- This pin joins the end of a lifting arm to a track roller, or to a hub of the same width on the lifted table.
- Stack along the pin, from the inboard end: 2 mm shim pack, arm boss with two flanged bushes (51 mm over the flanges), 2 mm shim pack, roller or hub 25 mm wide. The stack needs about 0.5 mm of freedom.
- All bores are 25 mm. The bushes are PTFE-lined and rock through about 49° on each lift.
- A 34 mm washer with an M6 countersunk screw closes each end.
- Worst load: 6 kN across the pin at the roller's middle, 23 mm from the middle of the nearer bush.
- Indoor use, with some dust. We need 800 a year.

The stack adds up to 80 mm, so I make the pin 80.5 mm long. The end washers then stop against the pin and leave the arm free to turn.

The diameter is 24.96 mm, a close running fit in the 25 mm bores. Bending at the nearer bush is 6 kN x 23 mm = 138 N m, which gives 90 MPa in the solid section. Strength is therefore easy. Wear decides the material: the PTFE lining wants a hard, smooth partner, so the pin is turned from 42CrMo4, hardened and ground.

Each end has an M6 thread 15 mm deep, in a core drilled to 19 mm. The outboard core ends under the roller, short of the bush where the bending peaks. Chamfers of 1 mm lead the pin through the bushes without cutting their lining.

The part in FreeCAD (millimetres):

```python
"""Roller pin."""

import FreeCAD as App
import Part
from FreeCAD import Vector

SIDES = (1, -1)  # the pin's two ends, along z
PIN_D = 25
PIN_PLAY = 0.04
BUSH_FLANGE = 1.5
SHIM_T = 2
SHIM_GAP = SHIM_T + 0.2
ROLLER_W = 25
ROLLER_Y = 194.5
PIN_END_Y = ROLLER_Y + ROLLER_W + 0.1
END_BOSS_L = 48  # the outer arms' end bosses reach out to the rollers and the table
END_BOSS_REACH = END_BOSS_L / 2 + BUSH_FLANGE
END_BOSS_Y = ROLLER_Y - SHIM_GAP - END_BOSS_REACH
PIN_THREAD = 15
ROLLER_PIN_L = PIN_END_Y - END_BOSS_Y + END_BOSS_REACH + SHIM_GAP
PITCH = {3: 0.5, 4: 0.7, 5: 0.8, 6: 1, 8: 1.25, 10: 1.5, 12: 1.75}


def bore(at, along, d, depth, point=False):
    hole = Part.makeCylinder(d / 2, depth, at, along)
    if point:
        hole = hole.fuse(Part.makeCone(d / 2, 0, 0.3 * d, at + along * depth, along))
    return hole


def end_threads(piece, length):
    d = 6
    for s in SIDES:
        at, along = Vector(0, 0, s * length / 2), Vector(0, 0, -s)
        piece = piece.cut(bore(at, along, d, PIN_THREAD))
        piece = piece.cut(bore(at, along, d - PITCH[d], PIN_THREAD + 4, point=True))
    return piece


d = PIN_D
length = ROLLER_PIN_L

piece = Part.makeCylinder((d - PIN_PLAY) / 2, length, Vector(0, 0, -length / 2))
piece = piece.makeChamfer(1, [e for e in piece.Edges if isinstance(e.Curve, Part.Circle)])
piece = end_threads(piece, length)

result = piece.removeSplitter()
Part.show(result)
```
